Design the piece that passes the torque of a feed mixer's drive shaft to its auger: 2.2 kN m rated, 3.3 kN m peak, 30 rpm, 40 a year. Heights count from its foot, which rests on a sleeve Ø97 round the shaft. The shaft is Ø80 m6 and ends at 104; two opposite keys, 22 wide and 90 long with round ends, stand 5 proud of it, centred at 53. The auger's 16 mm drive plate sits at 20, bored 130.6, with eight 14 mm holes on a 190 mm circle and, on the same circle, two opposite 16.5 mm holes midway between them. Below, a fixed seal boss Ø135 ends at -3 and its flange lies at -15, with screw heads 8 high on a 198 mm circle. Wet feed must be kept from that seal.

The torque has to go from two keys into a ring of bolts, so this is a flanged boss, turned from thick C45 tube. The bore is Ø80 H7 and goes onto the shaft warm. The keyways are broached one after the other, each in several passes, with the hub indexed half a turn between them. At peak, 3,300/0.04 = 82 kN spreads over two keys with 68 x 5 mm of contact each: 121 MPa if they share evenly. A single key would bear 243.

The Ø130 boss leaves 18 mm outside the corners of each keyway and centres the drive plate. It is 106 high, 2 more than the shaft's end, so an end washer can clamp it. The flange is Ø226 x 20, with eight M12 threads and two reamed dowel seats. The Ø16 dowels alone would carry the peak at 86 MPa in shear.

A skirt, 139 inside and 11 deep, hangs round the fixed boss with 2 mm of radial gap and keeps falling feed off the seal. It ends 4 mm above the flange below and stays inside the screw heads.

The part in FreeCAD (millimetres):

```python
"""Auger hub. Its skirt hangs over the boss of the bearing cover as a labyrinth."""

import math
import FreeCAD as App
import Part
from FreeCAD import Vector

SHAFT_D = 80
KEY_W = 22
KEY_HUB = 5.4
HUB_H = 106
HUB_D = 130
HUB_FLANGE_D = 226
HUB_FLANGE_T = 20
HUB_PCD = 190
HUB_SKIRT = (139, 160, 11)
DOWELS = (HUB_PCD, 2, 22.5)
DOWEL_SEAT = 15.97


def sin(angle):
    return math.sin(math.radians(angle))


def cos(angle):
    return math.cos(math.radians(angle))


def ring_of(diameter, count, start=0):
    return [(diameter / 2 * cos(start + 360 * k / count), diameter / 2 * sin(start + 360 * k / count)) for k in range(count)]


def drill(points, d, depth):
    """Holes that start at the points, on a face that looks up."""
    return [Part.makeCylinder(d / 2, depth, Vector(*p), Vector(0, 0, -1)) for p in points]


def turned(*points):
    """Half section of a turned piece about z, from radii and heights."""
    corners = [Vector(r, 0, z) for r, z in points]
    return Part.Face(Part.makePolygon(corners + corners[:1]))


bore, boss, (inner, outer, deep) = SHAFT_D / 2, HUB_D / 2, HUB_SKIRT
section = turned((bore + 1, 0), (inner / 2, 0), (inner / 2, -deep), (outer / 2, -deep), (outer / 2, 0), (HUB_FLANGE_D / 2, 0), (HUB_FLANGE_D / 2, HUB_FLANGE_T),
                 (boss, HUB_FLANGE_T), (boss, HUB_H - 3), (boss - 3, HUB_H), (bore, HUB_H), (bore, 1))
hub = section.revolve(Vector(0, 0, 0), Vector(0, 0, 1), 360)
key_l = 2 * (bore + KEY_HUB)
hub = hub.cut(Part.makeBox(key_l, KEY_W, HUB_H, Vector(-key_l / 2, -KEY_W / 2, 0)))
holes = drill([(x, y, HUB_FLANGE_T) for x, y in ring_of(HUB_PCD, 8)], 12, HUB_FLANGE_T)
holes += drill([(x, y, HUB_FLANGE_T) for x, y in ring_of(*DOWELS)], DOWEL_SEAT, HUB_FLANGE_T)
hub = hub.cut(holes)

result = hub.removeSplitter()
Part.show(result)
```
